An air cylinder pushes up a lifting boom and swivels on a pin at its foot. Two equal lugs hold that pin; design one. Datum is the pin's axis.

The cylinder's eye is 69.4 mm wide with a nose of 25 mm radius, and turns between the lugs on a 25 mm shoulder screw whose ground length is 90 mm. The nut tightens against the end of that length, and the eye must stay free. The lugs stand on a flat steel face 33 mm behind the pin. In front, the cylinder's mounting plate passes 30 mm from the axis as it swings from 5° to 41° above level. The push is up to 12.3 kN. 600 lugs a year.

The screw's length settles the thickness. With the lugs 69.8 mm apart the eye has 0.4 mm of play, and two 10 mm lugs make 89.8 mm, just under the 90 mm shoulder. The nut then seats on the screw and can't pinch the fork, but only if the plate is true to size. Hot-rolled 10 mm plate may come 0.3 mm over: the pair then measures 69.8 + 2 × 10.3 = 90.4 mm, and the nut can draw the lugs in by the eye's whole 0.4 mm of play. So after reaming, the lug under the nut is spot-faced, 36 mm across, wherever the pair measures more than 89.8 mm, until it is down to that. With both plates 0.3 mm over, this takes off 0.6 mm and leaves 9.7 mm under the nut. Plate that is true to size needs no cut, so the model shows a plain 10 mm lug.

Each lug is laser-cut from S355 with a round nose of 25 mm radius, centred on the pin. It clears the swinging mounting plate by 5 mm at every angle. The 50 mm width runs straight back 33 mm to the root, where it is welded.

Loads are modest. Half the push bears with 6,150 / (25 × 10) = 25 MPa, and at 41° it bends the root to about 32 MPa. The laser leaves only a pilot hole; both lugs are reamed to 25 mm in line after welding, so that the screw slides through.

The model, in CadQuery:

```python
"""Foot lug."""

import cadquery as cq

FRAME_TUBE_H = 40
LUG_T = 8
UPRIGHT_X = 205
UPRIGHT_FRONT = UPRIGHT_X + FRAME_TUBE_H / 2
PIVOT_X = 266
CHEEK_T = 10
RAM_FOOT_X = PIVOT_X
RAM_PIN = 25
FOOT_LUG_H = 50
reach = RAM_FOOT_X - UPRIGHT_FRONT - LUG_T
width = FOOT_LUG_H
t = CHEEK_T  # if the welded pair measures over 89.8, the lug under the nut is spot-faced down to that
hole = RAM_PIN

plate = (
    cq.Workplane("XY")
    .moveTo(-reach, -width / 2)
    .lineTo(0, -width / 2)
    .threePointArc((width / 2, 0), (0, width / 2))
    .lineTo(-reach, width / 2)
    .close()
    .extrude(t)
    .faces(">Z")
    .workplane(origin=(0, 0, 0))
    .hole(hole)
)

result = plate
```
